A small gripper's milled housing, 50 mm long and 25 wide with 2 mm corner radii, is open underneath and needs a lid, 1,000 a year. The lid keeps an inner plate, two pivot dowels and a rubber lead grommet from dropping out, and is held by four M2 countersunk screws with heads 4.48 mm across and 1.24 high, 8.75 mm either side of the centre line and 9.3 and 35.3 mm from the rear edge. The gripper slides over desks, so nothing may stand proud of the lid's outer face.

The lid carries little load, so what sets its thickness is the screw head. Sheet of 1.52 mm takes the 1.24 mm head with 0.28 mm to spare. I cut it by laser from 6061-T6, with the housing's own outline and corner radii so that the edges line up, and anodise it.

The four holes are 2.4 mm, which leaves 0.2 mm all round the M2 shanks. They are countersunk at 90° to 4.5 mm from the outside, so the heads lie flush. The inner face stays plain and flat: the inner plate, the dowels and the grommet all rest against it.

The part in FreeCAD (millimetres):

```python
"""Cover."""

import FreeCAD as App
import Part
from FreeCAD import Vector

WIDTH = 25
LENGTH = 50
CORNER_R = 2
COVER_T = 1.52  # stock sheet of 0.06 inch
SCREW_X = 8.75
REAR_SCREW = 9.3
FRONT_SCREW = 35.3
M2_CLEAR = 2.4
M2_SINK = 4.5


def pair(x, station):
    return [Vector(-x, -station, 0), Vector(x, -station, 0)]


COVER_HOLES = pair(SCREW_X, REAR_SCREW) + pair(SCREW_X, FRONT_SCREW)

cover = Part.makeBox(WIDTH, LENGTH, COVER_T, Vector(-WIDTH / 2, -LENGTH, 0))
corners = [e for e in cover.Edges if e.BoundBox.ZLength > COVER_T / 2]
cover = cover.makeFillet(CORNER_R, corners)

for p in COVER_HOLES:
    hole = Part.makeCylinder(M2_CLEAR / 2, COVER_T + 2, p - Vector(0, 0, 1))
    # 90 degree countersink, open at the underside
    sink = Part.makeCone(M2_SINK / 2, 0, M2_SINK / 2, p)  # for ISO 10642 M2
    cover = cover.cut(hole).cut(sink)

result = cover
Part.show(result)
```
